An ultrasonic ranger looks ahead over the wiring of a small robot. This part carries it on the robot's top circuit board.

Datum: the circuit board's top, on the centre line, under the ranger's front face. x right, y forward, mm.

- Ranger: board 30 x 20 x 1.6, lying behind y = 0, its centre at height 34.8. Two transducers, 10 across, point forward at x = ±7.5. Two M2 holes are at x = ±12.5, 7.5 below the centre.
- Its four upright pins are at x = 4.7 to 12.3, y = -4.1; students push the leads on with up to 20 N.
- Circuit board: 3.2 mm holes for M2.5 screws at (19.05, 6.5) and (-8.9, 6.5).
- A breadboard, 9 high, starts at y = -0.5 and must stay free to use.

Ten a year, for dry indoor use.

Both mounting faces are flat and square to each other, so an L of sheet with one bend is the simplest part. It is laser-cut from 1.2 mm aluminium 5052-H32 and anodised.

The upright stands right at the ranger's face, 0.5 mm ahead of the breadboard, and the foot turns forward to the two screws. That keeps the bracket off the breadboard's rows.

The worst load is a lead pushed onto the pins. It acts 6.5 mm behind the line where the bend starts to rest on the circuit board: 20 x 6.5 = 130 N mm. Across the 14 mm waist that is 130/(14 x 1.2²/6) = 39 MPa in bending. The outermost pin is 12.3 mm off the centre line, so the push also twists the waist: 20 x 12.3 = 246 N mm, or 246/(14 x 1.2²/3) = 37 MPa in shear. Together that is √(39² + 3 x 37²) = 75 MPa, well below the yield of about 190 MPa.

At the top the plate widens to 31 mm to reach the M2 holes. It ends 3 mm below the transducers' centres, with two round cradles of 0.2 mm clearance, so it supports the board without covering the transducers.

CAD program (OpenSCAD, mm):

```openscad
// Ranger bracket. The origin lies on the shield's top, under the upright's rear face.
//
// The shield is the brief's circuit board. BRACKET_Y and BRACKET_FOOT count from the robot's middle.

$fn = 96;
eps = 0.01;

DECK_T = 1.5;
DECK_GAP = 25;  // between the robot's two decks
M2_HOLE = 2.2;
WHEEL_D = 60;
AXLE_Z = WHEEL_D / 2;
UPPER_Z = AXLE_Z + DECK_GAP / 2;
BOARD_T = 1.6;
UNO_Y = -45;
UNO_HOLES = [[24.13, 13.97], [-24.13, 15.24], [19.05, 66.04], [-8.89, 66.04]];
SPACER = [5, 2.7, 3];
STACK_GAP = 11;
UNO_Z = UPPER_Z + DECK_T + SPACER[2];
SHIELD_Z = UNO_Z + BOARD_T + STACK_GAP;
SHIELD_TOP = SHIELD_Z + BOARD_T;
RANGER = [30, 20];
RANGER_Z = 96;
CAN = [10, 7];  // transducer
CAN_X = 7.5;
RANGER_HOLES = [12.5, -7.5];
BRACKET_T = 1.2;
BRACKET_R = 1.2;
BRACKET_BEND = BRACKET_R + BRACKET_T;
BRACKET_Y = 14.5;  // the upright's rear face
BRACKET_WAIST = 14;
BRACKET_HEAD = [85, 93];  // above the floor
BRACKET_FOOT = [-13, 22, 17.8, 24.6];  // left, right, rear, front
M25_HOLE = 2.7;

module rounded_square(size, r) {
    offset(r) offset(delta = -r) square(size);
}

// From the end of the bend forward; y counts from the upright's rear face.
module bracket_foot() {
    left = BRACKET_FOOT[0];
    right = BRACKET_FOOT[1];
    rear = BRACKET_FOOT[2];
    front = BRACKET_FOOT[3];
    difference() {
        union() {
            translate([left, rear - BRACKET_Y])
                rounded_square([right - left, front - rear], 1.5);
            translate([-BRACKET_WAIST / 2, BRACKET_BEND])
                square([BRACKET_WAIST, 3]);
        }
        for (i = [2, 3])
            translate(UNO_HOLES[i] + [0, UNO_Y - BRACKET_Y])
                circle(d = M25_HOLE);
    }
}

// From the end of the bend upward; y counts from the shield's top.
module bracket_upright() {
    low = BRACKET_HEAD[0] - SHIELD_TOP;
    high = BRACKET_HEAD[1] - SHIELD_TOP;
    centre = RANGER_Z - SHIELD_TOP;
    width = RANGER[0] + 1;
    difference() {
        union() {
            translate([-BRACKET_WAIST / 2, BRACKET_BEND])
                square([BRACKET_WAIST, low]);
            translate([-width / 2, low])
                rounded_square([width, high - low], 1.5);
        }
        for (side = [-1, 1]) {
            translate([side * CAN_X, centre])  // cradles for the transducers
                circle(CAN[0] / 2 + 0.2);
            translate([side * RANGER_HOLES[0], centre + RANGER_HOLES[1]])
                circle(d = M2_HOLE);
        }
    }
}

// Side view of the bend, its ends reaching just into the foot and the upright.
module bracket_bend() {
    intersection() {
        translate([BRACKET_BEND, BRACKET_BEND])
            difference() {
                circle(BRACKET_BEND);
                circle(BRACKET_R);
            }
        square(BRACKET_BEND);
    }
    translate([BRACKET_BEND, 0]) square([eps, BRACKET_T]);
    translate([0, BRACKET_BEND]) square([BRACKET_T, eps]);
}

union() {
    linear_extrude(BRACKET_T) bracket_foot();
    translate([0, BRACKET_T, 0])
        rotate([90, 0, 0])
            linear_extrude(BRACKET_T) bracket_upright();
    rotate([90, 0, 90])
        linear_extrude(BRACKET_WAIST, center = true) bracket_bend();
}
```
